Loose wiring hangs in the same bay as four open mitre gears; keep the two apart. Measure down from the bay's roof, sideways from the mid-plane, and back from the motors' mounting face.

The gears are 43 mm across, with axes 33 mm down. Two turn about lengthwise axes at ±27 mm, 10 to 27 mm back. Two turn about a crosswise axis 40 mm back, between 40 and 57 mm out. Wires come up behind them and pass forward above them.

The bay is 116 mm wide and 83 deep. The roof is open within 50 mm of the mid-plane; beside that it has M3 threads at ±54 mm, 35 and 57 mm back. Feet of the motor mount fill the roof's corners from 47 mm outward, 9 mm down, to 29 mm back. The mount's wall, 8 mm thick, stands in front of the gears; a bearing plate on it reaches 16 mm back and up to 11.5 mm below the roof. A fixed keel, 24 mm wide, runs lengthwise 11 mm below the roof; from 6 mm below the roof upward it is 54 mm wide.

There is no load but the wires, in warm, dry air with some grease. One per crawler, 60 a year.

Wires come from behind and from above, so the guard is a rear wall and a roof, both 2 mm thick; front and underside stay open. With no load and 60 a year, I print it in PETG. It lies on its rear wall, so roof, ribs and rails all stand upright and need no support.

The roof's underside is 9 mm below the bay's, and the wall's inner face 64 mm back. Both clear the gears by about 2.6 mm. The wall ends 0.5 mm short of the bay's full depth.

Two rails, 7 mm high, carry the screws and hold the roof down, which leaves a duct for the wires above it. The roof is cut out round the motor mount's feet with 1 mm of play. A 26 mm slot takes the keel, which closes it again. Two triangular ribs stiffen the corner between wall and roof.

The part in build123d (millimetres):

```python
"""Gear guard, drawn where it sits in the crawler.

x = 0 is the mid-plane. y runs back, and the motors' mounting face is y = 80. z runs up, and the bay's roof is z = 158.
"""

import math
from typing import NamedTuple
from build123d import *

UP = (0, 0, 1)
LEFT = (1, 0, 0)
BACK = (0, 1, 0)
BOTH = (1, -1)
CLEARANCE = {2: 2.4, 2.5: 2.9, 3: 3.4, 4: 4.5, 5: 5.5, 6: 6.6, 8: 9}
DRILL_POINT = 140
LEAD_IN = 0.4
SEAL_LEAD = 30  # the cone that leads an O-ring into its bore


class Bore(NamedTuple):
    """A round hole. Its mouth, or the seat of its screw's head, lies on z = 0; it runs down -z."""

    kind: str  # drilled, tapped, reamed, bored (a seat with a flat floor) or milled (a plain recess)
    d: float
    depth: float
    through: bool = False
    pitch: float = 0
    head: float = 0  # countersink or counterbore
    sunk: bool = False
    above: float = 0  # how far the head's recess runs on above the seat
    funnel: float = 0  # the mouth of an O-ring's lead-in

    @property
    def core(self):
        return round({"tapped": self.d - self.pitch, "reamed": self.d - (0.2 if self.d < 13 else 0.5)}.get(self.kind, self.d), 1 if self.d > 3 else 2)

    @property
    def core_depth(self):
        return self.depth + (0 if self.through else {"tapped": 2 * self.pitch, "reamed": 0.8}.get(self.kind, 0))


def drilled(d, depth, through=True):
    return Bore("drilled", d, depth, through)


def bore_shape(b):
    r, core = b.d / 2, b.core / 2
    if b.head:
        mouth = [(0, b.above), (b.head / 2, b.above)] * bool(b.above) or [(0, 0)]
        mouth += [(b.head / 2, 0), (r, r - b.head / 2 if b.sunk else 0)]
    elif b.funnel:
        mouth = [(0, 0), (b.funnel / 2, 0), (r, (r - b.funnel / 2) / math.tan(math.radians(SEAL_LEAD)))]
    elif b.kind in ("reamed", "bored"):
        mouth = [(0, 0), (r + LEAD_IN, 0), (r, -LEAD_IN)]
    else:
        mouth = [(0, b.above), (r, b.above)]
    if b.through or b.kind in ("bored", "milled"):
        foot = [(r, -b.depth), (0, -b.depth)]
    else:
        foot = [(r, -b.depth), (core, -b.depth)] * (core < r) + [(core, -b.core_depth), (0, -b.core_depth - core / math.tan(math.radians(DRILL_POINT / 2)))]
    return Solid.revolve(Face(Wire.make_polygon([(x, 0, z) for x, z in mouth + foot])), 360, Axis.Z)


def at(point, way=UP, x_dir=None):
    """The place whose z axis points along way."""
    return Location(Plane(point, x_dir or (LEFT if abs(way[0]) < 0.9 else BACK), way))


def cut_holes(table):
    """Cuts a table of (bore, the way its mouth faces, places) out of the piece that is being built."""
    for bore, way, places in table:
        add([at(p, way) * bore_shape(bore) for p in places], mode=Mode.SUBTRACT)


def outline(points):
    """A polygon; a third number rounds that corner."""
    corners, turns = [Vector(p[:2]) for p in points], []
    for k, p in enumerate(points):
        back, on = [(corners[(k + s) % len(points)] - corners[k]).normalized() for s in (-1, 1)]
        reach = p[2] / math.tan(math.radians(back.get_angle(on)) / 2) if len(p) > 2 else 0
        turns.append((corners[k] + back * reach, corners[k] + on * reach, -back))
    with BuildSketch() as flat:
        with BuildLine():
            for (start, end, heading), following in zip(turns, turns[1:] + turns[:1]):
                if start != end:
                    TangentArc(start, end, tangent=heading)
                Line(end, following[0])
        make_face()
    face = flat.sketch.face()
    return Sketch([face if face.normal_at().Z > 0 else -face])


def panel(x0, x1, y0, y1, r):
    with BuildSketch() as flat:
        with Locations(((x0 + x1) / 2, (y0 + y1) / 2)):
            if 2 * r >= min(x1 - x0, y1 - y0) - 1e-6:
                SlotOverall(max(x1 - x0, y1 - y0), 2 * r, rotation=90 * (y1 - y0 > x1 - x0))
            else:
                RectangleRounded(x1 - x0, y1 - y0, r)
    return flat.sketch


TYRE_D = 250
AXLE_Z = TYRE_D / 2
BODY_X = 80
BODY_HALF = 50
BODY_BOTTOM = AXLE_Z - BODY_HALF
LIFT_Z = 196
BAY, BAY_TOP = (-58, 58, -70, 224, 10), 158  # motor bay
BULKHEAD_Y = 80
GUARD_SCREWS = [(s * 54, y) for s in BOTH for y in (115, 137)]
FOOT_X = 47
FOOT_L = 29
GUARD_X, GUARD_T, GUARD_FRONT, GUARD_REAR, GUARD_TOP, GUARD_BEVEL = BAY[1] - 0.5, 2, 90, 146, 151, 4
GUARD_RAIL_X, GUARD_STEP, GUARD_RIB_X, GUARD_PLAY = 50.5, BULKHEAD_Y + FOOT_L + 1, 15, 1
GUARD_HOLES = [(drilled(CLEARANCE[3], BAY_TOP - GUARD_TOP + GUARD_T), UP, [(x, y, BAY_TOP) for x, y in GUARD_SCREWS])]
JACK_SEAT = 185
SCREW_DROP = 30
SCREW_Z = LIFT_Z - SCREW_DROP
CASE_KEEL = 12
CASE_TOP = JACK_SEAT - SCREW_Z

wall, roof, foot, bevel = GUARD_REAR - GUARD_T, GUARD_TOP - GUARD_T, BODY_BOTTOM + 0.5, GUARD_BEVEL - GUARD_T / 2
corner = [(GUARD_REAR, GUARD_TOP - GUARD_BEVEL), (GUARD_REAR - GUARD_BEVEL, GUARD_TOP)]
side_view = [(wall, foot), (GUARD_REAR, foot), *corner, (GUARD_FRONT, GUARD_TOP), (GUARD_FRONT, roof), (wall - bevel, roof), (wall, roof - bevel)]
rail, rib = [*corner, (GUARD_STEP, GUARD_TOP), (GUARD_STEP, BAY_TOP), (GUARD_REAR, BAY_TOP)], [(wall, foot), (wall, roof), (GUARD_STEP, roof)]
with BuildPart() as guard:
    extrude(Plane.YZ * outline(side_view), amount=GUARD_X, both=True)
    for s in BOTH:
        extrude(Plane.YZ.offset(s * GUARD_RAIL_X) * outline(rail), amount=s * (GUARD_X - GUARD_RAIL_X))
        extrude(Plane.YZ.offset(s * GUARD_RIB_X) * outline(rib), amount=s * GUARD_T)
        extrude(Plane.XY.offset(roof) * panel(*sorted((s * (FOOT_X - GUARD_PLAY), s * BODY_X)), BULKHEAD_Y, GUARD_STEP, GUARD_PLAY), amount=GUARD_T, mode=Mode.SUBTRACT)  # round the motor mount's foot
    with Locations((0, GUARD_FRONT, SCREW_Z - CASE_TOP - GUARD_PLAY)):
        Box(2 * (CASE_KEEL + GUARD_PLAY), GUARD_REAR - GUARD_FRONT, CASE_TOP, align=(Align.CENTER, Align.MIN, Align.MIN), mode=Mode.SUBTRACT)  # the fixed keel closes this gap
    cut_holes(GUARD_HOLES)

result = guard.part
```
